- Holds both antennas at the tail of a small quadcopter.
- Datum: the lower frame plate's top face, midway between the rear posts; y aft.
- Posts: 4 mm across, 18.5 mm tall, at x = ±8. A top plate is screwed down on them.
- Video antenna: 6.2 g, reaching 66.5 mm from its jack. The jack's axis passes y = 6.5, z = 14.2 and rises aft at 42°. It has a 1/4-36 thread, 6.35 mm across, and an 8 mm hexagon behind the panel; a nut goes on outside.
- Control antenna: a straight 1.5 mm wire, 53 mm long, lying crosswise at y = 14.7, z = 1.3. It must come off by hand.
- Propeller discs, 63 mm across, turn around x = ±46, y = 0.
- Cables pass between the posts.
- Crashes hit the antenna from all sides.
- 2,000 a year.

The antenna is a long lever that gets hit, so its mount should bend and come back. I mould it in TPU as one piece.

Two sleeves slide over the posts. Their bores are 3.9 mm, 0.1 mm tight, and they stand 0.1 mm taller than the posts, so the top plate squeezes them and no screws are needed. Two cheeks run aft from the sleeves, 8 mm off the centre line inside, which leaves the cables their way through. The widest point stays near 11.4 mm, about 3 mm from the propeller discs.

A sloped seat, 4 mm thick, joins the cheeks and carries the jack in a 6.5 mm hole. Its hexagon drops 1.5 mm into a matching pocket, so it can't turn while the nut is tightened on the raised boss.

Low in each cheek a 1.3 mm hole grips the 1.5 mm wire, which snaps in from below through a 1 mm slit with a flared mouth.

The part in build123d (millimetres):

```python
"""Rear mount. Two sleeves for the rear posts, two cheeks with lugs, and the sloped antenna seat.
The brief's datum lies at y = 37, z = 9.5 here."""

import math
from build123d import *

GRIP, DRAFT = 0.1, 1  # the sleeves' bores are so much tighter than the posts, the antenna's holes twice as much; draft in degrees
FOOT_H = 7
PLATE_T = 2.5
POST_L = 18.5
DECK = FOOT_H + PLATE_T
ROOF = DECK + POST_L
REAR_POST = (8, 37)
POST_D = 4
SLEEVE_R, SLEEVE_WINDOW, CHEEK_IN, CHEEK_OUT, BAND_OUT, BAND_H = 3.2, (12, 1), 8, 10.3, 11, (4.4, 2)  # window: height, and its edge ahead of the post's axis
LUG_Y, LUG_Z, LUG_SIZE, LUG_SLOT, LUG_LEAN, LUG_SLIT, CHEEK_DIP = 56.8, DECK + 4, (11.6, 9), (6, 2.6), 105, 1.1, (50, DECK + 10.4)
SMA_Y, SMA_Z, SMA_RISE, SEAT_T, SEAT_FRONT, SEAT_LOW, SEAT_ARCH, SEAT_BOSS = 43.5, DECK + 14.2, 42, 2.5, 38.5, 11.5, 2, (11.4, 1.2)
MOUNT_TOP, SEAT_KEY = ROOF + GRIP, 1.5  # the top plate squeezes the sleeves
SMA_HOLE = 6.5
SMA_AF = 8
SMA_NUT = 2
DIPOLE_Y = 51.7
DIPOLE_Z = DECK + 1.3
DIPOLE_D = 1.5
DIPOLE_SLIT, DIPOLE_FLARE = 1, 0.5


def rounded(corners):
    """A face through the corners (x, y, radius)."""
    with BuildSketch(mode=Mode.PRIVATE) as outline:
        with BuildLine():
            FilletPolyline([c[:2] for c in corners], radius=[c[2] for c in corners], close=True)
        make_face()
    face = outline.sketch.face()
    return face if face.normal_at().Z > 0 else -face


def turned(x, y, angle, origin=(0, 0)):
    c, s = math.cos(math.radians(angle)), math.sin(math.radians(angle))
    return origin[0] + x * c - y * s, origin[1] + x * s + y * c


SMA_PLANE = Plane((0, SMA_Y, SMA_Z), (1, 0, 0), (0, *turned(1, 0, SMA_RISE)))


def on_seat(down, deep=0):
    """The y and z of a point so far down the antenna seat's slope from the jack, and so deep under its face."""
    return turned(-deep, -down, SMA_RISE, (SMA_Y, SMA_Z))


(post_x, post_y), height, thick, slope = REAR_POST, MOUNT_TOP - DECK, SEAT_T + SEAT_KEY, math.tan(math.radians(SMA_RISE))
taper = height * math.tan(math.radians(DRAFT)) / 2
crest, under = (SMA_Y - (MOUNT_TOP - SMA_Z) * slope, MOUNT_TOP), (SEAT_FRONT, on_seat(0, thick)[1] + (on_seat(0, thick)[0] - SEAT_FRONT) / slope)
with BuildPart() as mount:
    with BuildSketch(Plane.YZ.offset(CHEEK_OUT)):
        add(rounded([(post_y, DECK, 0), (LUG_Y, DECK, 0), (LUG_Y, LUG_Z + LUG_SIZE[1] / 2, 0), (*CHEEK_DIP, 4), (*crest, 0), (post_y, MOUNT_TOP, 0)]))
    extrude(amount=-CHEEK_IN)
    with BuildSketch(Plane.YZ.offset(BAND_OUT)):  # the thicker band and lug
        with Locations((LUG_Y, LUG_Z)):
            SlotOverall(*LUG_SIZE, rotation=LUG_LEAN)
        Polygon((post_y, DECK), (LUG_Y, DECK), (LUG_Y, DECK + BAND_H[1]), (post_y, DECK + BAND_H[0]), align=None)
    extrude(amount=-CHEEK_IN)
    split(bisect_by=Plane((CHEEK_IN, 0, DECK), z_dir=(1, 0, math.tan(math.radians(DRAFT)))))
    with Locations((post_x, post_y, DECK)):
        Cone(SLEEVE_R - taper / 2, SLEEVE_R + taper, height, align=(Align.CENTER, Align.CENTER, Align.MIN))
    with BuildPart():
        with BuildSketch(Plane.YZ):
            Polygon(crest, (SEAT_FRONT - 0.1, MOUNT_TOP), under, on_seat(SEAT_LOW, thick), on_seat(SEAT_LOW), align=None)
        extrude(amount=CHEEK_IN + 1, dir=(1, 0, 0))
        with BuildSketch(SMA_PLANE):
            with Locations((0, SEAT_LOW)):
                Ellipse(CHEEK_IN - 0.5, SEAT_ARCH)
        extrude(amount=-thick, mode=Mode.SUBTRACT)
    with BuildSketch(Plane.YZ.offset(CHEEK_IN - 1)):
        with Locations(Pos(LUG_Y, LUG_Z) * Rot(0, 0, LUG_LEAN)):
            SlotOverall(*LUG_SLOT)
            Rectangle(LUG_SIZE[0], LUG_SLIT, align=(Align.MAX, Align.CENTER))
        with Locations((DIPOLE_Y, DIPOLE_Z)):  # grips the control antenna
            Circle((DIPOLE_D - 2 * GRIP) / 2)
            Rectangle(DIPOLE_SLIT, DIPOLE_Z - DECK, align=(Align.CENTER, Align.MAX))
        with Locations((DIPOLE_Y, DECK)):
            Trapezoid(DIPOLE_SLIT + 2 * DIPOLE_FLARE, DIPOLE_FLARE, 45, align=(Align.CENTER, Align.MIN))
    extrude(amount=BAND_OUT, mode=Mode.SUBTRACT)
    with Locations((post_x, post_y, MOUNT_TOP)):
        Hole((POST_D - GRIP) / 2)
    with BuildSketch(Plane.YZ.offset(post_x)):
        with Locations((post_y - SLEEVE_WINDOW[1], DECK + POST_L / 2)):
            Ellipse(SLEEVE_R, SLEEVE_WINDOW[0] / 2, align=(Align.MAX, Align.CENTER))
    extrude(amount=2 * SLEEVE_R, mode=Mode.SUBTRACT)
    mirror(about=Plane.YZ)
    with BuildSketch(SMA_PLANE):
        Circle(SEAT_BOSS[0] / 2)
    extrude(amount=SEAT_BOSS[1], taper=90 - SMA_RISE + DRAFT)
    with Locations(SMA_PLANE.offset(SEAT_BOSS[1])):
        Hole(SMA_HOLE / 2, SEAT_BOSS[1] + SEAT_T)
    with BuildSketch(SMA_PLANE.offset(-SEAT_T)):
        RegularPolygon(SMA_AF / 2, 6, major_radius=False, rotation=30)
        Rectangle(SMA_AF, SEAT_LOW, align=(Align.CENTER, Align.MIN))
    extrude(amount=-SMA_NUT, mode=Mode.SUBTRACT)

result = mount.part
```
